In a robot's elbow joint, this hub passes the torque from a strain-wave gear to the output flange: 48 N m rated, 82 N m peak. Heights count from the output-side face of its crossed-roller bearing, inward. The preloaded bearing is 50 × 80 × 13 mm, its inner ring is 64 mm outside, and it must not be pressed on. The gear's cup seats at 13.5 mm, with a 32 mm boss, 2.5 mm high, and eight M5 × 12 screws on a 24 mm circle through its 3 mm floor. The flange seats at −6 mm, with eight M4 × 14 screws on a 40 mm circle through 6 mm, and a 3 mm dowel that clocks it, on the same circle midway between two screws and 4 mm deep in the hub. The flange fits over the hub's end with a 50.04 mm bore, which centres it, and it also clamps the inner ring from outside. A 13 mm cable tube is pressed in to −3.5 mm; its 11 mm liner runs on through. Yearly need: 150.

Everything here shares one axis, so I turn the hub from bar in two chuckings and drill it in a jig. The part rides on the arm, so I prefer 7075 aluminium to steel; it is strong enough for short threads.

The bearing's seat is turned to g6, 49.975 to 49.991 mm. The ring slides on and keeps its preload. A lip 57 mm across backs the inner ring and stays inside its 64 mm, and the flange clamps the ring against it.

Friction carries the torque. At 9 kN each, the M5 screws hold 8 × 9000 × 0.15 × 0.012 = 130 N m. The M4 screws at 5.5 kN hold 132 N m on their wider circle. Both exceed the 82 N m peak. The two rings of blind holes are 3.5 mm apart radially, so they can overlap in height and the hub is only 21.5 mm long.

A 2 mm recess centres the gear's boss. The tube's bore is 12.96 mm for a press fit and ends at a step, where 11.2 mm stays open for the liner.

The model, in OpenSCAD:

```openscad
/* Medium output hub. z points inward from the joint's nose; the crossed-roller bearing's output-side face lies at z = 5.5. */

$fn = 96;

PITCH = [[3, 0.5], [4, 0.7], [5, 0.8], [6, 1], [8, 1.25]];
LEAD_IN = 0.5;  // chamfer of bores and spigots
PRESS = 0.02;  // interference of a press fit
ROLLER_FIT = [-0.025, -0.009];  // ISO 286 g6: an output hub in its crossed-roller bearing, which is preloaded and takes no press
GAP = 0.5;  // running gap inside a joint
// an output hub's outer face, its lip behind the bearing, and its recess for the flexspline's boss
HUB_FACE = -0.5;
HUB_LIP = 2.5;
FLEX_SEAT = 2;
FLEX_BOSS = 3;
TUBE_WALL = 1;
TUBE_STOP = 2.5;
TUBE_PRESS = 0.04;
DOWEL = 3;
DOWEL_LENGTH = 8;
EDGE = 0.3;  // chamfer of the lip
AIR = 0.3;  // a cutter's overlap at the mouth of its hole

// the crossed-roller bearing's bore and width
hub = 50;
roller_width = 13;
seal_width = 5;
flex_boss = 32;
tube_d = 13;
out_plate = 6;

// cap screws on a circle
flex_count = 8;
flex_d = 5;
flex_length = 12;
flex_circle = 24;
out_count = 8;
out_d = 4;
out_length = 14;
out_circle = 40;

roller_z = seal_width + GAP;
roller_top = roller_z + roller_width;
flex_z = roller_top + HUB_LIP - FLEX_SEAT;
hub_seat = hub + (ROLLER_FIT[0] + ROLLER_FIT[1]) / 2;
liner_way = tube_d - 2 * TUBE_WALL + 0.2;
tube_start = HUB_FACE + TUBE_STOP;

function pitch(screw) = lookup(screw, PITCH);
function tenths(x) = round(10 * x) / 10;

// A blind hole that starts at the origin and runs along -z.
module bore(d, depth, drill, drilled_depth) {
    rotate_extrude()
        polygon([
            [0, AIR], [d / 2, AIR], [d / 2, -depth],
            [drill / 2, -depth], [drill / 2, -drilled_depth],
            [0, -drilled_depth - 0.3 * drill]
        ]);
}

module reamed(d, depth) {
    bore(d, depth, tenths(d - 0.2), depth + 1);
}

module tapped(screw, depth) {
    bore(screw, depth, tenths(screw - pitch(screw) + 0.01), depth + 2.5 * pitch(screw));
}

module underneath(z = 0) {
    translate([0, 0, z]) mirror([0, 0, 1]) children();
}

module bolt_circle(count, d, start = 0) {
    for (k = [0 : count - 1])
        rotate(start + 360 * k / count) translate([d / 2, 0, 0]) children();
}

// It carries the crossed-roller bearing's inner ring, the flexspline and the cable tube.
module hub_profile() {
    way = liner_way / 2;
    tube = (tube_d - TUBE_PRESS) / 2;
    seat = hub_seat / 2;
    lip = hub / 2 + 3.5;
    boss = flex_boss / 2;
    top = roller_top + HUB_LIP;
    polygon([
        [way + LEAD_IN, HUB_FACE],
        [seat - LEAD_IN, HUB_FACE], [seat, HUB_FACE + LEAD_IN],
        [seat, roller_top], [lip, roller_top],
        [lip, top - EDGE], [lip - EDGE, top],
        [boss + EDGE, top], [boss, top - EDGE],
        [boss, flex_z],
        [tube + LEAD_IN, flex_z], [tube, flex_z - LEAD_IN],
        [tube, tube_start], [way, tube_start],
        [way, HUB_FACE + LEAD_IN]
    ]);
}

module hub_holes() {
    translate([0, 0, flex_z])
        bolt_circle(flex_count, flex_circle, 180 / flex_count)
            tapped(flex_d, flex_length - FLEX_BOSS + 1.6 * pitch(flex_d));
    underneath(HUB_FACE) {
        bolt_circle(out_count, out_circle)
            tapped(out_d, out_length - out_plate + 1.6 * pitch(out_d));
        // the dowel sits halfway between two screws
        rotate(180 / out_count) translate([out_circle / 2, 0, 0])
            reamed(DOWEL - PRESS, DOWEL_LENGTH / 2);
    }
}

difference() {
    rotate_extrude() hub_profile();
    hub_holes();
}
```
